When the batteries are lifted out of a small indoor robot vehicle, its plywood deck tips about 4° onto one end. This part catches that end with about 60 N and slides if someone pushes the vehicle. Measured from the deck's end, the drive axle is at 500 mm and two 2 mm pilot holes are at 22 mm, 20 mm apart across the vehicle, in plywood 15 mm thick. The deck's underside is 37 mm above the floor and may sag by 8 mm; in normal driving the part must still clear a 1:25 ramp that begins under the axle. One is needed a year, for dry rooms.

The ramp sets the depth. At the deck's end it has risen 500 / 25 = 20 mm, so 37 - 8 - 20 = 9 mm is free. A disc 4 mm thick uses less than half of that.

I turn it from acetal rod, which slides well and won't scratch a floor. At 40 mm across it has room for both screws, and 60 N is a light load for it. Because the deck lands at an angle, the disc's rim touches first. A 2 mm radius there lets it ride over joints in the floor.

Two 3.4 mm holes take 3 mm wood screws into the pilots. The countersinks are 8 mm wide for 6 mm heads, which puts the heads 1 mm below the face, so the plastic can wear by that much before steel meets the floor.

The part in FreeCAD (millimetres):

```python
"""Skid. The origin lies midway between the two screws, on the deck's underside; y runs across the vehicle and z points up."""

import FreeCAD as App
import Part
from FreeCAD import Vector

CLEAR = {3: 3.4, 4: 4.5, 5: 5.5, 6: 6.6}  # clearance holes
SKID_D = 40
SKID_H = 4
SKID_R = 2
SKID_SCREWS = 20
SKID_SUNK = 1
WOOD_HEAD = 6


def row(count, pitch, middle=0):
    return [middle + (k - (count - 1) / 2) * pitch for k in range(count)]


SKID_SINKS = [Vector(0, y, -SKID_H) for y in row(2, SKID_SCREWS)]

skid = Part.makeCylinder(SKID_D / 2, SKID_H, Vector(0, 0, -SKID_H))
bottom = [e for e in skid.Edges if abs(e.BoundBox.ZMin + SKID_H) < 1e-3 and abs(e.BoundBox.ZMax + SKID_H) < 1e-3]
skid = skid.makeFillet(SKID_R, bottom)

hole_r = CLEAR[3] / 2
sink_r = WOOD_HEAD / 2 + SKID_SUNK
for point in SKID_SINKS:
    skid = skid.cut(Part.makeCylinder(hole_r, SKID_H, point))
    # a 90 degree countersink is as deep as its radius shrinks
    skid = skid.cut(Part.makeCone(sink_r, hole_r, sink_r - hole_r, point))

result = skid
Part.show(result)
```
